A welding robot's cast base has a hand hole on its side, through which a fitter reaches the waist motor's leads; this part closes it against spatter and grinding dust. The hole is 76 mm wide and 58 high, in a flat upright face about 112 mm wide and 92 high. Measured from the hole's centre, the face has four M5 threads, 8 mm deep, at ±47 mm across and ±37 mm up, and ends 45 mm below and 47 mm above. Nothing loads the part, but it comes off for service. 400 are needed a year.

The job is only to keep dirt out of a hole in a flat face, so a flat plate does it. I cut it by laser from 2 mm DC01 sheet, deburr it and paint it. At 108 by 88 mm it overlaps the hole by 16 mm at the sides and 15 mm above and below, and stays inside the machined face all round. The four 5.5 mm holes follow the threads at 94 by 74 mm and leave just over 4 mm of sheet to the edge. Corners of 4 mm radius spare the fitter's hands. With 2 mm of sheet, an M5 screw 8 mm long has 6 mm in the iron and does not reach the thread's end.

The part in CadQuery (millimetres):

```python
"""Base cover."""

import cadquery as cq

CLEAR = {3: 3.4, 4: 4.5, 5: 5.5, 6: 6.6, 8: 9, 10: 11, 12: 13.5}


def grid(a, b, at=(0, 0)): return [(at[0] + i * a / 2, at[1] + j * b / 2) for i, j in ((-1, -1), (1, -1), (1, 1), (-1, 1))]


PAD_W = 112
SHEET = 2
size = (PAD_W - 4, 88)
r = 4
bolts = grid(94, 74)
d = CLEAR[5]
thickness = SHEET

cover = (
    cq.Workplane("XY")
    .rect(*size)
    .extrude(thickness)
    .edges("|Z")
    .fillet(r)
    .faces(">Z")
    .workplane(origin=(0, 0, thickness))
    .pushPoints(bolts)
    .hole(d)
)

result = cover
```
